- Needed: 3,000 a year, to connect a pressure gauge to a high-purity gas line. The part pulls the gauge's gland and a male fitting together on a metal gasket, and turns while the gauge stays upright.
- Distances run from the mouth, at the line's end, toward the gauge.
- Male fitting: stainless, 9/16-18 UNF.
- Gasket: 11.9 x 5.6 x 0.7 mm, lying against the gland's sealing bead at 12.7 mm. It may be dropped in loose.
- Gland: head Ø11.4; collar Ø12.65 from 15.1 to 17.5 mm; neck Ø8.9 from there to the gauge's back at 22.2 mm. The part goes over the neck before the gauge's back is fitted.
- Tool: 19.05 mm spanner.
- Helium must reach the closed joint from outside.
- No grease is allowed.
- A hand on the gauge loads the joint with 200 N x 30 mm = 6,000 N·mm.

To clamp without turning the gauge, the nut pulls on the back of the gland's collar. Its 12.9 mm bore ends in a seat at 17.5 mm, and a 9.1 mm hole behind that clears the neck by 0.1 mm all round. The seat wall is 3.1 mm thick. At 20.6 mm overall, the nut can slide back 1.6 mm before it meets the gauge.

It is turned from 316, and the 19.05 mm flats are then milled over the front 10.8 mm. Behind a round shoulder, a 16 mm tail leaves a 1.55 mm wall round the collar.

The thread is 8.2 mm long and runs out into a relief. From there a 15° funnel narrows to the bore, so a loose gasket is led up to the bead instead of catching on a step.

A 1.5 mm hole through one flat, 9.2 mm from the mouth, opens behind the thread and lets helium in. Stainless threads gall when dry, so thread and collar seat are silver-plated.

The model, in CadQuery:

```python
"""Nut."""

from math import cos, radians, sin, tan
import cadquery as cq

NUT_AF, HEX_L, HEX_R, HEX_CHAMFER, MOUTH_FACE_D = 19.05, 10.8, 0.8, 30, 21
SHOULDER_D, SHOULDER_END, SHOULDER_R = 18.8, 12.5, 0.5
NUT_L, TAIL_D, BACK_BORE, NUT_BORE = 20.6, 16, 9.1, 12.9
THREAD_D = 14.29
THREAD_L = 8.2
MOUTH_D, RELIEF_D, RELIEF_END, FUNNEL = 14.9, 14.4, 9.5, 15
FUNNEL_L = (RELIEF_D - NUT_BORE) / 2 / tan(radians(FUNNEL))
LEAK_D, LEAK_Z, LEAK_ANGLE = 1.5, 9.2, -30  # helium test hole
BEAD_DEPTH = 12.7
COLLAR_END = 4.8
NUT_SEAT = BEAD_DEPTH + COLLAR_END


def turned(points):
    """A closed (radius, height) profile revolved about the Z axis."""
    return cq.Workplane("XZ").polyline(points).close().revolve(360, (0, 0, 0), (0, 1, 0))


outside, slope = 0.6 * NUT_AF, tan(radians(HEX_CHAMFER))
nut = (
    cq.Workplane("XY")
    .polygon(6, NUT_AF / cos(radians(30)))
    .extrude(HEX_L)
    .edges("|Z")
    .fillet(HEX_R)
)

# chamfers on the corners
for r, z, way in ((MOUTH_FACE_D / 2, 0, 1), (SHOULDER_D / 2, HEX_L, -1)):
    nut = nut.cut(turned([(r, z), (outside, z), (outside, z + way * slope * (outside - r))]))

shoulder = (
    cq.Workplane("XY", origin=(0, 0, HEX_L))
    .circle(SHOULDER_D / 2)
    .extrude(SHOULDER_END - HEX_L)
    .faces(">Z")
    .edges()
    .fillet(SHOULDER_R)
)
# houses the gland's collar
tail = (
    cq.Workplane("XY", origin=(0, 0, SHOULDER_END))
    .circle(TAIL_D / 2)
    .extrude(NUT_L - SHOULDER_END)
    .faces(">Z")
    .edges()
    .fillet(SHOULDER_R)
)
nut = nut.union(shoulder).union(tail)

bore = turned(
    [
        (0, 0),
        (MOUTH_D / 2, 0),
        (THREAD_D / 2, (MOUTH_D - THREAD_D) / 2),
        (THREAD_D / 2, THREAD_L),
        (RELIEF_D / 2, THREAD_L),
        (RELIEF_D / 2, RELIEF_END),
        (NUT_BORE / 2, RELIEF_END + FUNNEL_L),  # leads a loose gasket up to the bead
        (NUT_BORE / 2, NUT_SEAT),
        (BACK_BORE / 2, NUT_SEAT),
        (BACK_BORE / 2, NUT_L),
        (0, NUT_L),
    ]
)
leak_direction = (cos(radians(LEAK_ANGLE)), sin(radians(LEAK_ANGLE)), 0)
leak = (
    cq.Workplane(cq.Plane(origin=(0, 0, LEAK_Z), xDir=(0, 0, 1), normal=leak_direction))
    .circle(LEAK_D / 2)
    .extrude(NUT_AF)
)

result = nut.cut(bore).cut(leak)
```
